This is the turning outer part of a drone's motor. It carries the magnets and drives the propeller. Heights are from the top face of the upper bearing, on the motor's axis.
- Bearing: only its inner ring, 12 to 17.1 mm in diameter, may be touched.
- Shaft: 12.04 mm where it grips this part, with an 18 mm head that bears down at +13.
- Propeller hub: sits at +13, on four M4 screws on a 32 mm circle.
- Magnet ring: 95 mm outside, 87 mm inside, 24 mm long, from -21 to +3, 180 g.
- Fixed parts inside: a tower of 18 mm radius up to +2, with a 24 mm hole above the bearing, and windings out to 41 mm radius up to +4.5.
- Fixed base below: 100 mm across, top at -26.8.
- 175 N of lift, 8 N m and 3,200 rpm at most.
- The windings need cooling air, and rain that gets in must get out.
- 12,000 a year.

Vents, vanes and a thin drum in one piece, 12,000 times a year, call for a die-casting in A380. Only the shaft bore, bearing face, magnet seat and propeller pad are turned, because they decide how true it runs.

Lift goes straight from the pad to the shaft's head, so the centre is thick: 7 mm where the M4 threads sit. A 16.6 mm nose rests on the bearing's inner ring alone. Further out the roof thins to 2.5 mm.

Twelve vanes, about 3.5 mm thick, join the roof to the drum across a 3 mm ring of vents. They also work as a fan: air enters under the rim, passes the windings and leaves below the roof's edge. Water drains at the rim. The vanes clear the windings by about 1 mm, and the screws fall between them.

The vanes' sides have 2° of draft, because with parallel sides the casting would drag in the die. The die parts at the roof's edge, so the vanes thin downward under the roof, from 3.8 mm, and upward outside its edge, to 3.1 mm.

The magnets pull outward with 0.18 x 335² x 0.0455 = 920 N at full speed. That puts only about 2 MPa into a drum wall of 2.2 to 2.7 mm.

The part in FreeCAD (millimetres):

```python
"""Motor bell. Balanced to G6.3 with its magnets and shaft, by putty between the vanes.

The top face of the upper bearing, the brief's zero, is at z = 54 here.
"""

import math
import FreeCAD as App
import Part
from FreeCAD import Vector

DOWN = Vector(0, 0, -1)
PITCH = {3: 0.5, 4: 0.7, 5: 0.8, 6: 1, 12: 1}
WALL = 2.5


def polar(r, angle):
    return r * math.cos(math.radians(angle)), r * math.sin(math.radians(angle))


def lean(height, draft):
    return abs(height) * math.tan(math.radians(draft))


BELL_D, BELL_RIM, BELL_TOP, BELL_PAD = 100, 30, 65, 67
BEARING_W = 8
SHAFT_D = 12
UPPER_BEARING = 46
BEARING_TOP = UPPER_BEARING + BEARING_W
ROOF_R, VENT_LOW, BELL_VANES, BELL_VANE_T = 45.7, 59.5, 12, 3.5
RING_D = 95
RING_Z = 33
RING_H = 24
HUB_SCREWS = [polar(16, 90 * k) for k in range(4)]


def prism(corners, along):
    """A polygon of 3D points, extruded by the vector along."""
    return Part.Face(Part.makePolygon(corners + corners[:1])).extrude(along)


def turned(profile):
    """A profile of (radius, height) turned about the Z axis."""
    corners = [Vector(r, 0, z) for r, z in profile]
    section = Part.Face(Part.makePolygon(corners + corners[:1]))
    return section.revolve(Vector(0, 0, 0), Vector(0, 0, 1), 360)


def drill(shape, drillings):
    for at, along, d, depth, thread in drillings:
        shape = shape.cut(Part.makeCylinder((d - PITCH[d]) / 2, depth, at, along))
        shape = shape.cut(Part.makeCylinder(d / 2, thread, at, along))
    return shape


BELL_TAPS = [(Vector(x, y, BELL_PAD), DOWN, 4, 10.5, 8.5) for x, y in HUB_SCREWS]
BELL_NOSE_D, BELL_WEB = 16.6, 60


def bell_casting():
    r, ring, bore, seat, eave = BELL_D / 2, RING_D / 2 + 0.02, SHAFT_D / 2, RING_Z + RING_H, BELL_TOP - WALL

    side = [(19, eave + 0.5), (19, BELL_WEB + 0.5), (ROOF_R - 1, VENT_LOW), (ROOF_R + 1, VENT_LOW - 0.5),
            (r - 1.3, VENT_LOW - 0.5), (r - 1.8, eave), (ROOF_R - 1, BELL_TOP - 0.6)]
    blank = prism([Vector(x, -BELL_VANE_T, z) for x, z in side], Vector(0, 2 * BELL_VANE_T, 0))

    # The die parts at the roof's edge: outside it the vane thins upward, under the roof downward.
    parts = []
    for end, top, draft in ((r, BELL_TOP, 2), (ROOF_R + 0.1, eave + 0.3, -2)):
        foot, low = BELL_VANE_T / 2, VENT_LOW - 1
        head = foot - lean(top - low, draft)
        section = [(-foot, low), (foot, low), (head, top), (-head, top)]
        parts.append(blank.common(prism([Vector(10, y, z) for y, z in section], Vector(end - 10, 0, 0))))
    vane = parts[0].fuse(parts[1]).removeSplitter()

    hub = turned([(bore, BEARING_TOP), (BELL_NOSE_D / 2, BEARING_TOP), (8.7, BELL_WEB - 1), (9.7, BELL_WEB), (20, BELL_WEB),
                  (23, eave), (ROOF_R, eave), (ROOF_R - 0.1, BELL_TOP - 0.5), (ROOF_R - 0.6, BELL_TOP),
                  (24.6, BELL_TOP), (23.75, BELL_TOP + 0.5), (23, BELL_PAD), (bore, BELL_PAD)])
    skirt = turned([(ROOF_R + 0.2, VENT_LOW), (ROOF_R + 0.4, seat), (ring, seat), (ring, BELL_RIM), (r + 0.2, BELL_RIM),
                    (r - 0.3, VENT_LOW - 0.5), (r - 0.8, VENT_LOW)])
    vanes = [vane.rotated(Vector(0, 0, 0), Vector(0, 0, 1), (k + 0.5) * 360 / BELL_VANES) for k in range(BELL_VANES)]
    return hub.multiFuse([skirt] + vanes).removeSplitter()


bell = bell_casting()
mouth = SHAFT_D / 2 + 0.6
bell = bell.cut(Part.makeCone(mouth - lean(1, 45), mouth, 1, Vector(0, 0, BELL_PAD - 1)))
bell = drill(bell, BELL_TAPS)

result = bell.removeSplitter()
Part.show(result)
```
